On a tracked mower, each track is driven by a gearmotor that hangs below a chassis rail. This part joins the two. Positions are from the motor's axis.

- Gearmotor: flange 110 mm square and 12.5 thick, with four 6.6 mm holes on a 90 mm square. An 80 mm round gearbox passes outward from the flange, through this part and under the rail.
- Rail: steel box tube. Its vertical inner face runs from 41 to 91 mm above the axis, with 4 mm corner radii. The part lies against that face.
- The motor goes in from the machine's middle, and its screws are turned from there. Nothing can be reached between part and rail afterwards.
- Load: 1.2 kN across the output shaft, 115 mm outboard of the flange, and 106 N m of torque.
- Outdoors, in damp clippings.
- 1000 a year.

The upper two screws lie 45 mm above the axis, right in front of the rail, so no nut can go behind them. The plate therefore carries its own M6 threads, and 8 mm of thickness gives them enough depth. The shaft load makes a couple of 1200 × 115 / 90 = 1.53 kN between the upper and lower screws, or about 38 MPa in each M6. Beside the gearbox's hole 35.6 mm of width is left, which bends at 1530 × 45 / (35.6 × 8² / 6) = 181 MPa. The stress peaks at 208 MPa 13 mm higher up, still below the 235 MPa yield.

It is laser-cut from S235, which welds readily to the rail, then tapped and powder-coated with the threads masked. The 80.4 mm hole centres the gearbox and ends 0.8 mm below the rail. The plate is 116 mm wide, 3 mm more than the flange on each side. Its top edge stops 87 mm above the axis, where the rail's corner radius begins, so it lies on flat metal and leaves a ledge for the weld.

CAD program (FreeCAD, mm):

```python
"""Motor plate."""

import FreeCAD as App
import Part
from FreeCAD import Vector

ARM_T = 8
RAIL_R = 4
RAIL_H = 50
RAIL_Z = 360
RAIL_TOP = RAIL_Z + RAIL_H / 2
SPROCKET_Z = 294
MOTOR_FLANGE = 110
MOTOR_BOLTS = 90
GEARBOX_D = 80

low, high = MOTOR_FLANGE / 2 + 3, RAIL_TOP - SPROCKET_Z - RAIL_R
plate = Part.makeBox(2 * low, high + low, ARM_T, Vector(-low, -low, 0))
plate = plate.makeFillet(10, [e for e in plate.Edges if e.BoundBox.ZLength > ARM_T / 2])

holes = [Part.makeCylinder(GEARBOX_D / 2 + 0.2, ARM_T + 2, Vector(0, 0, -1))]
for x in (-MOTOR_BOLTS / 2, MOTOR_BOLTS / 2):
    for y in (-MOTOR_BOLTS / 2, MOTOR_BOLTS / 2):
        holes.append(Part.makeCylinder(3, ARM_T + 2, Vector(x, y, -1)))  # M6
plate = plate.cut(holes)

result = plate
Part.show(result)
```
